Inside a flat gearbox the motor lies at right angles to the gears, and this piece turns the drive through the corner. It runs on a fixed 2 mm steel pin; the motor's axis crosses the pin at height 0.

The motor's acetal pinion has 9 teeth of module 0.5, shift +0.3, 5.8 mm across the tips, and lies 3.9 to 8.9 mm from the pin's axis. Reduce its speed by 24:9. Then drive, at 3:1, an acetal gear with 36 teeth of module 0.5, shift −0.3. That gear spans heights −6.7 to −4.9 on a parallel axis 12 mm away, and its neck above is 9.5 mm across. On the pin, a case boss ends at −7.0 and another gear starts at 3.3. Delivered stall torque is 0.0044 N m. The yearly number is 16,000.

A crown gear turns the corner with a plain spur pinion on the motor, and the pinion's position along its shaft is then not critical. Moulded PA6 suits the two acetal mates.

The disc is 14 mm across and 1.1 mm thick, which leaves 0.25 mm to the neighbouring neck. Its face lies at −3.1, clear of the pinion's tips by 0.2 mm. On it stand 24 straight-sided teeth, 1.1 mm high, from 5.8 to 6.95 mm radius. They are kept that short because a straight tooth fits the pinion well only near one radius.

Below the disc, 12 teeth with +0.3 shift run from −6.9 to −4.2 and cover the driven gear's full width. Above it, a 4.6 mm boss rises to 3.2 and carries the next gear at its height; it passes the pinion's end with 1.6 mm to spare. The 2.1 mm bore is parallel and 10.1 mm long, which steadies the disc against the pinion's push.

The model, in build123d:

```python
"""Crown gear."""

import math
from build123d import *

DRAFT = 1
LEAD_IN = 0.3
MODULE, PRESSURE_ANGLE, BACKLASH = 0.5, 20, 0.1
PINION, CROWN = 9, 24
SMALL = 12
SHIFT = 0.3
CROWN_IN_R, CROWN_R = 5.8, 7
CROWN_Z = (-6.9, -4.2, -3.1, 3.2)
GEAR_BORE = 2.1  # with the driven gear's play of 0.1 on its own axis, the centres open by 0.15: contact ratio 1.2
sin, cos, tan = (lambda a, f=f: f(math.radians(a)) for f in (math.sin, math.cos, math.tan))


def level(z):
    return Plane.XY.offset(z)


def turned(point, angle):
    return (point[0] * cos(angle) - point[1] * sin(angle), point[0] * sin(angle) + point[1] * cos(angle))


def pegs(diameter, start, end, places=((0, 0),), draft=0):
    """Round bosses or cores from one level to another, narrowing by the draft."""
    with BuildPart() as part:
        with BuildSketch(level(start)):
            with Locations(*places):
                Circle(diameter / 2)
        extrude(amount=end - start, taper=draft)
    return part.part


def turning(outline):
    """A solid of revolution about z from (radius, height) corners."""
    with BuildPart() as part:
        with BuildSketch(Plane.XZ):
            Polygon(*outline, align=None)
        revolve(axis=Axis.Z)
    return part.part


def gear_bore(start, end):
    """A gear's bore is parallel, so that the gear can't rock on its pin."""
    r = GEAR_BORE / 2
    return turning([(0, start), (r + LEAD_IN, start), (r, start + LEAD_IN), (r, end - LEAD_IN), (r + LEAD_IN, end), (0, end)])


def spur(teeth, shift):
    """Involute teeth; the first points along x."""
    pitch_r = MODULE * teeth / 2
    base, tip, root = pitch_r * cos(PRESSURE_ANGLE), pitch_r + MODULE * (1 + shift), pitch_r - MODULE * (1.25 - shift)
    involute = lambda r: math.sqrt((r / base) ** 2 - 1) - math.acos(base / r)
    half = lambda r: math.degrees((math.pi / 2 + 2 * shift * tan(PRESSURE_ANGLE)) / teeth - BACKLASH / (4 * pitch_r) + involute(pitch_r) - involute(max(r, base)))
    with BuildSketch() as sketch:
        with BuildLine():
            for k in range(teeth):
                at = lambda r, side, k=k: turned((r, 0), k * 360 / teeth + side * half(r))
                middle = (max(root, base) + tip) / 2
                ThreePointArc(at(root, -1), at(middle, -1), at(tip, -1))
                Line(at(tip, -1), at(tip, 1))
                ThreePointArc(at(tip, 1), at(middle, 1), at(root, 1))
                Line(at(root, 1), at(root, -1, k + 1))
        make_face()
    return sketch.sketch


foot, back, face, top = CROWN_Z
crest = -MODULE * (PINION / 2 + SHIFT - 0.8)
with BuildPart() as tooth:
    with BuildSketch(Plane.YZ.offset(CROWN_IN_R)):
        Polygon((-0.5, face), (0.5, face), (0.14, crest), (-0.14, crest), align=None)
    extrude(amount=CROWN_R - CROWN_IN_R - 0.05)
with BuildPart() as gear:
    extrude(level(foot) * spur(SMALL, SHIFT), amount=back - foot)
    add(pegs(2 * CROWN_R, back, face))
    add(pegs(4.6, face, top, draft=DRAFT))
    with PolarLocations(0, CROWN):
        add(tooth.part)
    add(gear_bore(foot, top), mode=Mode.SUBTRACT)

result = gear.part
```
